Customers bolt up to 100 kg to this moving table of a linear module: M5 in two rows 68 mm apart at 60 mm pitch, two 5 mm locating pins, and M6 square nuts in two rows 45 mm apart. Heights count from its underside, 2 mm above the beam. It rests at 10 on a neck 84 × 24 mm, with M6 threads on the middle line at 11 and 27 mm either way, a dowel at the centre and grease ports at 37.5; it must shift slightly crosswise before tightening. Belt clamps 24 mm wide run beneath it up to 9.9 high and 116 mm from the middle. A side plate joins one long side at 8.5 (M5 at 40 and 80 mm either way, a dowel between), a sensor flag the other at 15 (M3, 30 apart), and covers close the ends (M3 at 19). Thrust is 1,490 N; grease must go in with the load on; 600 a year.

The section is the same from end to end, so it is extruded in 6063-T6, 80 × 24 mm, and sawn to 240, which covers the clamps. The top, the side plate's seat and the channel's roof are milled for flatness.

A channel 25 mm wide and 10 deep takes the neck and the clamps. Above it 12.8 mm of metal remains, in which the M6 heads are sunk from the top, with 6 mm left under them. A recess 25 mm wide and 1.2 deep lets a strip cover them.

The screw holes are 6.6 mm, and the neck's dowel enters a slot that runs crosswise: the table can shift by 0.3 mm either way, but can't move along the thrust.

Grease enters at the flag's side, which no load covers. Two cross holes at height 13.5 pass under the T-slots and meet short holes above the neck's ports.

The model, in FreeCAD:

```python
"""Carriage. Its underside lies on z = 0; sizes whose names end in _Z count from the beam's underside, 82 lower."""

import math
import FreeCAD as App
import Part
from FreeCAD import Vector

TAP_DRILL = {3: 2.5, 4: 3.3, 5: 4.2, 6: 5.0}
COUNTERBORE = {3: 6.5, 4: 7.5, 5: 9.5, 6: 11}
CHIP_ROOM = 2.5  # a blind hole is drilled this much deeper than its thread
DOWEL_D = 5
DOWEL_TIGHT, DOWEL_SLIP = DOWEL_D - 0.02, DOWEL_D + 0.02  # reamed: the hole that keeps the dowel, and the one that goes over it
DOWEL_HOLE, DOWEL_LEAD, DOWEL_FLOAT = 7.5, 0.3, 1  # a slot is this much longer than wide
DIE_R = 0.4  # least corner of the extrusions
INNER_GUIDE_X = 60  # the guide blocks under the neck lie this far to each side of the carriage's middle
GUIDE_PORT = 22.5  # from a guide block's middle to its grease port, toward the carriage's middle
CARRIAGE_L, CARRIAGE_W, CARRIAGE_Z, TOP_Z = 240, 80, 82, 106
TOP_SLOT, TOP_SLOT_Y = (7, 3, 11, 4), 22.5  # for DIN 562 M6 square nuts
TOP_RECESS_W = 25
TOP_RECESS = 1.2
TOP_HOLE_Y, TOP_HOLE_XS, TOP_THREAD = 34, (-90, -30, 30, 90), 10
CHANNEL_W, ROOF_Z = 25, 92  # takes the slider's neck and the belt clamps
NECK_SCREW_XS = (-27, -11, 11, 27)
NECK_SCREW_HOLE = 6.6
NECK_SEAT_Z = 98
SIDE_SCREW_XS, SIDE_SCREW_Z = (-80, -40, 40, 80), 90.5
SIDE_THREAD = 14
END_PLATE_YS = (-34.5, 0, 34.5)
END_PLATE_SCREW_Z = 101
END_PLATE_THREAD = 7
INNER_GREASE_XS = (GUIDE_PORT - INNER_GUIDE_X, INNER_GUIDE_X - GUIDE_PORT)
GREASE_D, GREASE_CROSS_D, GREASE_CROSS_Z, GREASE_CROSS_L = 2.5, 4, 95.5, 39
OILER_D = 5
OILER_HOLE = 4.5
FLAG_SCREW_XS = (-15, 15)
FLAG_Z = 97
FLAG_THREAD = 6.5
X, Y, Z = Vector(1, 0, 0), Vector(0, 1, 0), Vector(0, 0, 1)


def mouths(hole, points, out):
    """Copies of a hole at the points, with its z pointing out of the work."""
    turn = App.Rotation(Z, out)
    return [hole.transformed(App.Placement(Vector(*p), turn).toMatrix()) for p in points]


def drilled(d, depth, lead=0):
    hole = Part.makeCylinder(d / 2, depth, Vector(0, 0, -depth))
    if lead:
        hole = hole.fuse(Part.makeCone(d / 2, d / 2 + lead, lead, Vector(0, 0, -lead)))
    return hole


def pointed(d, depth):
    """A hole that ends in the point of a 140 degree drill."""
    point = d / 2 * math.tan(math.radians(20))
    return drilled(d, depth).fuse(Part.makeCone(0, d / 2, point, Vector(0, 0, -depth - point)))


def tapped(m, depth, lead=0):
    return drilled(m, depth, lead).fuse(drilled(TAP_DRILL[m], depth + CHIP_ROOM))


def reamed(d, depth):
    return drilled(d, depth, DOWEL_LEAD).fuse(pointed(round(d - 0.2, 1), depth + 1))


def dowel_slot(part, point, out, way):
    """Holds a dowel sideways, and leaves it free along way."""
    r, f = DOWEL_SLIP / 2, DOWEL_FLOAT / 2
    outline = Part.Wire([
        Part.LineSegment(Vector(-f, -r, 0), Vector(f, -r, 0)).toShape(),
        Part.Arc(Vector(f, -r, 0), Vector(f + r, 0, 0), Vector(f, r, 0)).toShape(),
        Part.LineSegment(Vector(f, r, 0), Vector(-f, r, 0)).toShape(),
        Part.Arc(Vector(-f, r, 0), Vector(-f - r, 0, 0), Vector(-f, -r, 0)).toShape(),
    ])
    slot = Part.Face(outline).extrude(Vector(0, 0, -DOWEL_HOLE))
    leads = [Part.makeCone(r, r + DOWEL_LEAD, DOWEL_LEAD, Vector(x, 0, -DOWEL_LEAD)) for x in (-f, f)]
    place = App.Placement(Vector(*point), App.Rotation(way, out.cross(way), out, "ZXY")).toMatrix()
    return part.cut(slot.transformed(place)).cut([c.transformed(place) for c in leads])


def between(y0, y1, z0, z1):
    """A bar as long as the carriage, by its sides."""
    return Part.makeBox(CARRIAGE_L, y1 - y0, z1 - z0, Vector(-CARRIAGE_L / 2, y0, z0))


def t_slot(sizes, y, z):
    """A T-slot that opens upward at (y, z)."""
    opening, lip, room, depth = sizes
    return between(y - opening / 2, y + opening / 2, z - lip, z + 1).fuse(
        between(y - room / 2, y + room / 2, z - lip - depth, z - lip))


def carriage_extrusion():
    """The extrusion, from its underside."""
    bar = between(-CARRIAGE_W / 2, CARRIAGE_W / 2, 0, high)
    for s in (-1, 1):
        bar = bar.cut(t_slot(TOP_SLOT, s * TOP_SLOT_Y, high))
    bar = bar.removeSplitter()
    corners = []
    for e in bar.Edges:
        c = e.CenterOfMass
        if e.BoundBox.XLength > CARRIAGE_L - 1 and c.z < high - 1 and (c.z > 1 or c.y > 0):
            corners.append(e)
    bar = bar.makeFillet(DIE_R, corners)
    bar = bar.cut(between(-CHANNEL_W / 2, CHANNEL_W / 2, -1, roof))
    return bar.cut(between(-TOP_RECESS_W / 2, TOP_RECESS_W / 2, high - TOP_RECESS, high + 1))


high, roof, side = TOP_Z - CARRIAGE_Z, ROOF_Z - CARRIAGE_Z, CARRIAGE_W / 2
carriage = carriage_extrusion()
carriage = carriage.cut(mouths(
    tapped(5, TOP_THREAD), [(x, s * TOP_HOLE_Y, high) for x in TOP_HOLE_XS for s in (-1, 1)], Z))
carriage = carriage.cut(mouths(
    reamed(DOWEL_D, DOWEL_HOLE), [(0, s * TOP_HOLE_Y, high) for s in (-1, 1)], Z))
neck_hole = drilled(COUNTERBORE[6], TOP_Z - TOP_RECESS - NECK_SEAT_Z).fuse(drilled(NECK_SCREW_HOLE, high))
carriage = carriage.cut(mouths(neck_hole, [(x, 0, high - TOP_RECESS) for x in NECK_SCREW_XS], Z))
carriage = dowel_slot(carriage, (0, 0, roof), -Z, Y)
carriage = carriage.cut(mouths(
    pointed(GREASE_D, GREASE_CROSS_Z - ROOF_Z + 1), [(x, 0, roof) for x in INNER_GREASE_XS], -Z))
carriage = carriage.cut(mouths(
    tapped(5, SIDE_THREAD), [(x, -side, SIDE_SCREW_Z - CARRIAGE_Z) for x in SIDE_SCREW_XS], -Y))
carriage = carriage.cut(mouths(
    reamed(DOWEL_TIGHT, DOWEL_HOLE), [(0, -side, SIDE_SCREW_Z - CARRIAGE_Z)], -Y))
oiler_mouths = [(x, side, GREASE_CROSS_Z - CARRIAGE_Z) for x in INNER_GREASE_XS]
carriage = carriage.cut(mouths(reamed(OILER_D, OILER_HOLE), oiler_mouths, Y))
carriage = carriage.cut(mouths(pointed(GREASE_CROSS_D, GREASE_CROSS_L), oiler_mouths, Y))
carriage = carriage.cut(mouths(
    tapped(3, FLAG_THREAD), [(x, side, FLAG_Z - CARRIAGE_Z) for x in FLAG_SCREW_XS], Y))
for end in (-1, 1):
    carriage = carriage.cut(mouths(
        tapped(3, END_PLATE_THREAD),
        [(end * CARRIAGE_L / 2, y, END_PLATE_SCREW_Z - CARRIAGE_Z) for y in END_PLATE_YS], X * end))

result = carriage.removeSplitter()
Part.show(result)
```
